This shaft carries the rotor of a spray drone's propeller motor and holds it down against the propeller's lift. Heights are measured down from the top of the rotor's hub.

- Hub: 17.0 mm bore, 0 to 16 mm; it must never work loose on the shaft.
- Two ball bearings, 17 mm bore and 10 mm wide, at 16 to 26 and 37 to 47 mm, with a loose spacer between them.
- Lift of 440 N pulls the hub upward; the lower bearing's inner ring must take it from the shaft.
- The rotor comes out upward for a bearing change, after something is released from below.
- An 8 mm propeller plate with a 22.3 mm hole lies on the hub and is centred by the shaft.
- Drive torque goes from hub to plate and bypasses the shaft.
- Up to 4,100 rpm, in spray mist and wash water.
- 4,000 a year.

The shaft has to locate, hold down and resist corrosion; it transmits no torque. I turn it from 303 stainless bar, which cuts freely and needs no coating on its seats.

A head 22 mm across and 3 mm high bears on the hub and centres the plate with 0.3 mm of play. The hub's seat is 17.056 mm, a press fit. Below it the diameter drops to 17.01 mm, on which the bearings' inner rings sit firmly.

A 16.2 x 1.1 mm groove under the lower bearing takes a standard circlip, which comes off from below. Its shoulder sees 440 N / 20.9 mm² = 21 MPa, so the 1.4 mm of shaft beyond it is enough.

A 10 mm blind bore from below saves about 22 g. It leaves a 3.1 mm wall at the groove and stops short of the top, which stays solid.

CAD program (build123d, mm):

```python
"""Rotor shaft. Z points up, and the top of the rotor's hub lies at Z = 80."""

import math
from build123d import *

LEAD_IN = 0.5
STATOR_Z = (42, 64)
SHAFT_D = 17
BEARING_Z = (33, 54)
BELL_HUB = (46, 69, 80)
SHAFT_HEAD, SHAFT_BORE, CIRCLIP = (22, 3), (10, 66), (16.2, 1.1, 1.4)  # it is drilled out from below: diameter, up to; DIN 471 groove: diameter, width, shaft beyond it


def tan(angle):
    return math.tan(math.radians(angle))


def turned(profile, mode=Mode.ADD):
    """Revolves corners (radius, z) about Z."""
    add(Solid.revolve(Face(Wire.make_polygon([(r, 0, z) for r, z in profile])), 360, Axis.Z), mode=mode)


def shaft_profile():
    """Under the head a press seat for the bell; then the bearing seats and the circlip's groove."""
    r, top, groove = SHAFT_D / 2, BELL_HUB[2], BEARING_Z[0] - CIRCLIP[1]
    end = groove - CIRCLIP[2]
    return [(0, top + SHAFT_HEAD[1]), (SHAFT_HEAD[0] / 2 - LEAD_IN, top + SHAFT_HEAD[1]), (SHAFT_HEAD[0] / 2, top + SHAFT_HEAD[1] - LEAD_IN), (SHAFT_HEAD[0] / 2, top), (r + 0.028, top), (r + 0.028, STATOR_Z[1] + 1), (r + 0.005, STATOR_Z[1] + 0.5),
            (r + 0.005, BEARING_Z[0]), (CIRCLIP[0] / 2, BEARING_Z[0]), (CIRCLIP[0] / 2, groove), (r, groove), (r, end + 0.4), (r - 0.4, end), (0, end)]


with BuildPart() as shaft:
    turned(shaft_profile())
    r, top = SHAFT_BORE[0] / 2, SHAFT_BORE[1]
    turned([(0, 0), (r, 0), (r, top), (0, top + r * tan(20))], Mode.SUBTRACT)

result = shaft.part
```
